We need the piece that holds a motor's front ball bearing in its end flange. Datum: the bearing's rear face, on the shaft's axis.

- Outer ring: 35 mm outside, end face from 30 to 35 mm diameter. It stands 0.2 mm proud of the flange.
- Three M2 screws come through the flange from the front, on a 42 mm circle at 90°, 210° and 330°. They end 2 mm behind the datum. They are driven before the flange and rotor enter the housing, so a hand can still reach this piece's rim from the side.
- Midway between them, on the same circle, the flange has three blind holes, 3.2 mm wide and 1.8 mm deep.
- A 19 mm shaft collar turns inside; the housing's bore is 53 mm; windings begin 3.75 mm behind the datum.

The shaft can push the bearing rearward with 68 N. The space is dry and hot. Yearly need: 100,000.

The screws end too soon for nuts behind a plate, so this piece must carry the threads and keep them at the screws' angle. A flat ring of 2 mm DC01 does both. Its M2 threads have 2 / 0.4 = five turns, for 68 / 3 = 23 N each from the shaft's push, and the screws end flush with its back.

Three pegs, 3 mm wide, are half-sheared 1.2 mm out of the sheet. They enter the flange's blind holes by 1.0 mm, with 0.2 mm of play, and keep the threads in line with the screws. The fitter turns the ring by its rim until the pegs drop in. No separate dowels are needed.

The 26 mm bore covers the whole end face of the outer ring and clears the collar by 3.5 mm all round. The 50 mm outside leaves 3 mm of steel beyond each thread and 1.5 mm to the housing. At 2 mm thick, the ring stays 1.75 mm from the windings.

It is pierced, sheared and blanked in the press, then drilled and tapped in a jig that takes it by the pegs.

CAD program (CadQuery, mm):

```python
"""Bearing retainer."""

from math import cos, radians, sin
import cadquery as cq

RETAINER_CIRCLE = 42
RETAINER_D, RETAINER_BORE, RETAINER_T = 50, 26, 2  # the bore can't pass the 28 mm balance ring on the rotor's front end, which keeps the loose retainer off the rotor's magnets
PEG_D = 3
PEG_H = 1.2


def polar(r, angle):
    return r * cos(radians(angle)), r * sin(radians(angle))


RETAINER_SCREWS = [polar(RETAINER_CIRCLE / 2, 90 + 120 * k) for k in range(3)]
RETAINER_PEGS = [(-x, -y) for x, y in RETAINER_SCREWS]


def half_shear(sheet, places, d, height, thickness, way=1):
    """Pushes pegs out of a sheet that stands on z = 0, upward or (-1) downward; each leaves a pit behind it."""
    peg_z, pit_z = (thickness, 0) if way > 0 else (0, thickness)
    pegs = cq.Workplane("XY", origin=(0, 0, peg_z)).pushPoints(places).circle(d / 2).extrude(way * height)
    pits = cq.Workplane("XY", origin=(0, 0, pit_z)).pushPoints(places).circle(d / 2).extrude(way * height)
    return sheet.union(pegs).cut(pits)


retainer = (
    cq.Workplane("XY")
    .circle(RETAINER_D / 2)
    .circle(RETAINER_BORE / 2)
    .pushPoints(RETAINER_SCREWS)
    .circle(2 / 2)  # M2
    .extrude(RETAINER_T)
)
retainer = half_shear(retainer, RETAINER_PEGS, PEG_D, PEG_H, RETAINER_T, -1)

result = retainer
```
